Three cross members hold up the floor of an outdoor telecom cabinet, which makes 1500 a year. They join two side rails whose inner faces are 817 mm apart; measured from the rails' underside, where the plinth's flanges lie under both ends, the floor sheet rests at 60 mm, and the bearers' centre lines are 470 mm apart, with joists 40 mm wide and 60 mm high butting against them at mid-length and the door sill lying against the front one. At worst a 250 kg battery, taken as 3 kN, bears through a joist on the middle of one bearer, above a plinth that is open to damp air from −15 to +55 °C.

Bending decides this part: 3 kN in the middle of 817 mm gives 3000 × 0.817 / 4 = 613 N·m. A 40 × 60 × 2 mm tube of S235, set upright, has a section modulus of about 6.2 cm³, so it sees some 98 MPa against a yield strength of 235 MPa.

The 60 mm height uses all the room between plinth and floor. The flat top gives the floor sheet a land to be welded to, and the flat sides do the same for joists and sill. A joist may load the bearer from one side only, 20 mm off its axis; a closed section resists that twist far better than an open channel of the same sheet.

The tube is sawn square to 817 mm, so it fits between the rails without notches or end plates. It has no holes. It is coated after welding, together with the frame.

The part in FreeCAD (millimetres):

```python
"""Floor bearer."""

import FreeCAD as App
import Part
from FreeCAD import Vector

T = 1.5
WIDTH = 900
TUBE = 40
TUBE_R = 3
BEARER_H = 60
BASE_WALL = 2
WALL_X = WIDTH / 2 - T  # inner face of the side walls
CLEAR_W = 2 * (WALL_X - TUBE)
w = TUBE
h = BEARER_H
length = CLEAR_W
wall = BASE_WALL


def rounded_bar(width, height, radius):
    """Bar along X, centred on the origin, with rounded long edges."""
    bar = Part.makeBox(length, width, height, Vector(-length / 2, -width / 2, -height / 2))
    long_edges = [e for e in bar.Edges if e.BoundBox.XLength > length / 2]
    return bar.makeFillet(radius, long_edges)


stock = rounded_bar(w, h, TUBE_R).cut(
    rounded_bar(w - 2 * wall, h - 2 * wall, TUBE_R - wall)
)

result = stock
Part.show(result)
```
